- Holds a flexible LED strip behind a curved diffuser in a robot's base and turns it to face outward.
- Two per robot, 4,000 a year.
- Datum: robot axis, floor.
- Strip: 10 mm wide, 2 mm thick, self-adhesive, over 48° of arc, centred 226 mm high.
- Diffuser: inner face at about 239 mm radius at that height, leaning inward as it rises; it reaches from 211 to 241 mm height. The part hangs on it.
- Free space: the deck ends at 204 mm height; standoffs inboard reach 224 mm radius; a ring begins at 257 mm height.
- As much light as possible should reach the diffuser, without bright dots.
- Load: its own weight and the strip's, 1 W of heat.

Dots fade with distance, so the strip belongs as far from the diffuser as the standoffs allow. A curved wall at 229.5 mm radius leaves about 8 mm between LEDs and diffuser, and its back, at 227 mm, still clears the standoffs. At 8 mm the dots merge only if the LEDs sit no more than about 8 mm apart, so the strip needs some 120 to the metre; at the common 60 they are 17 mm apart and would show.

The part is a trough. The wall tapers from 2.5 mm at its foot to 1.8 mm at its top and rises from 214 to 233 mm, enough for the 10 mm strip. The floor runs outward to the diffuser and ends in a lip 6 mm high, shaped to the diffuser's lean, which is bonded there. The top stays open so that the strip can be pressed on.

White ABS reflects stray light from floor and wall back to the diffuser. The trough is injection moulded with its flat underside on the parting line and 1° of draft. It spans 52°, or 2° more than the strip at each end.

The model, in build123d:

```python
"""LED carrier. A trough: the strip is stuck to its tall wall, and its lip is bonded to the diffuser."""

import math
from functools import cache
from build123d import *

SIDES = (1, -1)
FAR = 700  # reach of a trimming cut
WALL = 3
DRAFT = 1
DRUM_R, DRUM_Z0, DRUM_Z1 = 250, 28, 200  # above this it rolls in to its shoulder
BODY_R, SEAM_Z, SEAM_GAP = 237, 262, 0.5
SHOULDER_KNEE = (244, 228)
GUIDE_T = 2.5
STRIP_ARC = 48
LAMP_R, LAMP_T, LAMP_Z0, LAMP_Z1, LAMP_LIP = 229.5, 2, 212, 233, (239.5, 218)  # the trough: its wall's radius and thickness, heights of underside and top, and the lip's inner radius and top


@cache
def shoulder_form(inset):
    """The round base with its shoulder, `inset` under its skin."""
    foot, knee, neck = (DRUM_R - inset, DRUM_Z1), (SHOULDER_KNEE[0] - inset, SHOULDER_KNEE[1]), (BODY_R + 0.5 - inset, SEAM_Z - SEAM_GAP)
    with BuildPart() as form:
        with BuildSketch(Plane.XZ):
            with BuildLine():
                roll = TangentArc(foot, knee, tangent=(0, 1))
                TangentArc(knee, neck, tangent=roll % 1)
                Polyline(neck, (0, neck[1]), (0, DRUM_Z0), (foot[0], DRUM_Z0), foot)
            make_face()
        revolve(axis=Axis.Z)
    return form.part


def lamp_r(z):
    return LAMP_R - (z - LAMP_Z0 - LAMP_T) * math.tan(math.radians(DRAFT))


floor, (lip_r, lip_z), half = LAMP_Z0 + LAMP_T, LAMP_LIP, STRIP_ARC / 2 + 2
with BuildPart() as carrier:
    with BuildSketch(Plane.XZ):
        Polygon((LAMP_R - LAMP_T - 0.5, LAMP_Z0), (DRUM_R, LAMP_Z0), (DRUM_R, lip_z), (lip_r + 0.3, lip_z), (lip_r, floor), (LAMP_R, floor),
                (lamp_r(LAMP_Z1), LAMP_Z1), (lamp_r(LAMP_Z1) - LAMP_T + 0.2, LAMP_Z1), align=None)
    revolve(axis=Axis.Z, revolution_arc=180)
    add(shoulder_form(WALL + GUIDE_T), mode=Mode.INTERSECT)
    with BuildSketch(Plane.XY.offset(LAMP_Z0)):
        Polygon((0, 0), *[Vector(0, FAR).rotate(Axis.Z, -side * half) for side in SIDES], align=None)
    extrude(amount=LAMP_Z1 - LAMP_Z0, taper=DRAFT, mode=Mode.INTERSECT)

result = carrier.part
```
